Design the last link of a robot hand's little finger. It carries a separate gripping pad and is bent by a small push-pull link.

Datum: the joint's axis and the finger's lower side face. The finger is 12 mm wide.
- The tip lies 21 mm from the joint.
- The previous link has a fork, open from 2 to 10 mm, and a round end of 5.5 mm radius. A 3 mm pin turns in its cheeks and must be fast in this part.
- The push-pull link lies from 2.2 to 3.7 mm. It turns on an oversize pin of 2.02 mm, which must be fast in this part, 4 mm from the joint, 127° from the tip's direction toward the back. The fork gives 6.3 mm of room behind the joint, less in its inner corners, which have a radius of 2.1 mm.
- The joint bends through 72° toward the palm.
- The pad is 14 mm long. It seats 1.2 mm behind the joint's plane over its front 8.3 mm; its heel, from 10.8 mm behind the tip, is 3 mm thinner, with a slope between. It has M1.6 threads 4 mm from the tip, at widths of 3 and 9 mm.
- The pad takes 3 N, 14 mm from the joint.
- Three a year.

A tongue and a stepped body, both seen from the side, make up the whole shape, so the part is milled from its two flanks in 7075-T6 and anodised black.

The tongue fills the fork from 3.8 to 9.9 mm, which leaves 0.1 mm beside the link and under the far cheek. Its radius round the pin is 3.7 mm. A lobe carries the link's pin and reaches 6 mm from the joint, but never straight back: with the finger straight it stands 4.4 mm behind the joint, and bending swings it forward. The fork's rounded corner leaves 4.8 mm at the tongue's upper face, so the lobe clears it by 0.4 mm. The load asks 3 × 14 = 42 N mm; on the lobe's effective 3.2 mm that is 13 N in the link. Both pins are pressed, in reamed seats of 2.98 and 2.00 mm.

The root face passes the neighbour's round end with a gap of 0.3 mm. On the palm side the body is stepped to follow the pad, but only the seat touches; the step stays 0.2 mm clear, so the pad can't rock on two levels. Two countersunk holes for M1.6 screws come from the back and leave the gripping side clean.

CAD program (OpenSCAD, mm):

```openscad
// Short end phalanx.

$fn = 96;
eps = 0.01;

PLAY = 0.1;  // between faces that run on each other
LEAD = 0.3;  // lead-in chamfer
PIN_SEAT = 2.98;
SMALL_SEAT = 2;
CLEAR = 1.8;
SINK = 3.1;  // countersinks
CHEEK = 2;
OUTER_H = 12;
MIDDLE_END_R = 5.5;
END_BACK = 7;
END_FRONT = 6.4;
END_SLANT = 5;
GAP = 0.3;  // between a link's round end and the next link
TONGUE_R = 3.7;
TONGUE_TOP = OUTER_H - CHEEK - PLAY;
CRANK_R = 4;
CRANK_Z = 3.8;
EYE_R = 1.9;
LOBE = 127;  // where the link takes hold of the end phalanx
PAD_L = 14;
PAD_SEAT = 1.2;
PAD_STEP = 1.8;
PAD_RAMP = [10.8, 8.3];  // from the tip to the two ends of the pad's step
PAD_SCREWS = [for (side = [-1, 1]) [-4, OUTER_H / 2 + side * 3]];
length = 21;

function polar(radius, angle, centre = [0, 0]) =
    [centre[0] + radius * cos(angle), centre[1] + radius * sin(angle)];

function heading(a, b) = atan2(b[1] - a[1], b[0] - a[0]);

// A polygon [x, y, r], taken anticlockwise, with a radius at each corner.
function rounded(corners) = [
    for (k = [0 : len(corners) - 1])
        let (
            n = len(corners),
            corner = corners[k],
            way_in = heading(corners[(k + n - 1) % n], corner),
            turn = (heading(corner, corners[(k + 1) % n]) - way_in + 540) % 360 - 180,
            r = sign(turn) * corner[2],
            centre = polar(r / cos(turn / 2), way_in + turn / 2 + 90, corner),
            steps = ceil($fn * abs(turn) / 360)
        )
        each r == 0
            ? [[corner[0], corner[1]]]
            : [for (i = [0 : steps]) polar(r, way_in - 90 + turn * i / steps, centre)]
];

// The corner at y of the face with which a link passes the round end of the link before it.
function slanted(y, distance, slant) = [(distance - y * sin(slant)) / cos(slant), y];

end_root = [for (y = [-END_FRONT, END_BACK]) slanted(y, MIDDLE_END_R + GAP, END_SLANT)];
eye = polar(CRANK_R, LOBE);

// A hole down from the origin; lead chamfers its mouth.
module hole(d, depth, lead) {
    rotate_extrude()
        polygon([
            [0, eps], [d / 2 + lead, eps], [d / 2 + lead, 0],
            [d / 2, -lead], [d / 2, -depth - eps], [0, -depth - eps]
        ]);
}

// A reamed hole along z, with a lead-in at the top.
module seat(d, xy, top, low, lead = LEAD) {
    translate([xy[0], xy[1], top])
        hole(d, top - low, lead);
}

// Stepped for the pad, which is screwed down on the seat and clears the step.
module end_outline() {
    heel = length - PAD_L - 2 * PLAY;
    step_y = 2 * PLAY - PAD_STEP;
    ramp = [for (x = PAD_RAMP) length - x - PLAY];
    polygon(rounded([
        [end_root[0][0], end_root[0][1], 0],
        [heel, -END_FRONT, 0],
        [heel, step_y, 2.3],
        [ramp[0], step_y, 2],
        [ramp[1] - PLAY, PAD_SEAT, 2.3],
        [length, PAD_SEAT, 0],
        [length, END_BACK, 3.5],
        [end_root[1][0], end_root[1][1], 0]
    ]));
}

// With the eye for the link.
module tongue() {
    hull() {
        circle(TONGUE_R);
        translate(eye)
            circle(EYE_R + PLAY);
        // reaches eps into the body
        polygon([
            end_root[0], end_root[0] + [eps, 0],
            end_root[1] + [eps, 0], end_root[1]
        ]);
    }
}

difference() {
    union() {
        linear_extrude(OUTER_H)
            end_outline();
        translate([0, 0, CRANK_Z])
            linear_extrude(TONGUE_TOP - CRANK_Z)
                tongue();
    }
    seat(PIN_SEAT, [0, 0], TONGUE_TOP, CRANK_Z);
    seat(SMALL_SEAT, eye, TONGUE_TOP, CRANK_Z, 0.2);
    for (screw = PAD_SCREWS)
        translate([length + screw[0], END_BACK, screw[1]])
            rotate([-90, 0, 0])
                hole(CLEAR, END_BACK - PAD_SEAT, (SINK - CLEAR) / 2);
}
```
